- Joins a powered prosthetic foot to the wearer's socket.
- Each end stands on the seat of a standard 30 mm prosthetic tube clamp and is gripped over 29 mm by one M5 bolt.
- For this wearer the two seats are 149 mm apart; for others the distance changes.
- Bending in use: up to 225 Nm, with both forefoot drives at their current limit; about 1.5 kN of compression goes with it.
- A cable panel is tied to its front.
- It is worn near the skin and gets sweat on it.
- Two pieces a year; the foot's mass matters.

The clamps fix the outside at 30 mm, which leaves wall, alloy and length.

With a 2 mm wall the section modulus is 1,155 mm³, so 225 Nm gives 195 MPa. Compression adds under 10 MPa. A 1 mm wall would see about 350 MPa, repeated at every hard push-off, and would be easier to crush in the clamp. In 7075-T6, with a yield strength near 500 MPa, the 2 mm tube has a good reserve and still weighs only about 75 g.

This is a stock prosthetic tube, so making it means sawing to 149 mm, square, because both ends stand on their seats. Another wearer simply gets another length. There are no holes: the panel's ties go round it, and a hole would only weaken the wall.

The cut ends are tumbled smooth, and the tube is anodised against sweat.

The part in OpenSCAD (millimetres):

```openscad
// Pylon.

$fn = 96;

DECK = 24;
BRIDGE_T = 8;
TUBE_D = 30;
TUBE_WALL = 2;
TUBE_SEAT = 29.5;
SOCKET_Y = 240;
PYRAMID_Y = DECK + BRIDGE_T;
TUBE_L = SOCKET_Y - PYRAMID_Y - 2 * TUBE_SEAT;

eps = 0.01;

outside = TUBE_D;
bore = TUBE_D - 2 * TUBE_WALL;
height = TUBE_L;

difference() {
    cylinder(d = outside, h = height);
    translate([0, 0, -eps])
        cylinder(d = bore, h = height + 2 * eps);
}
```
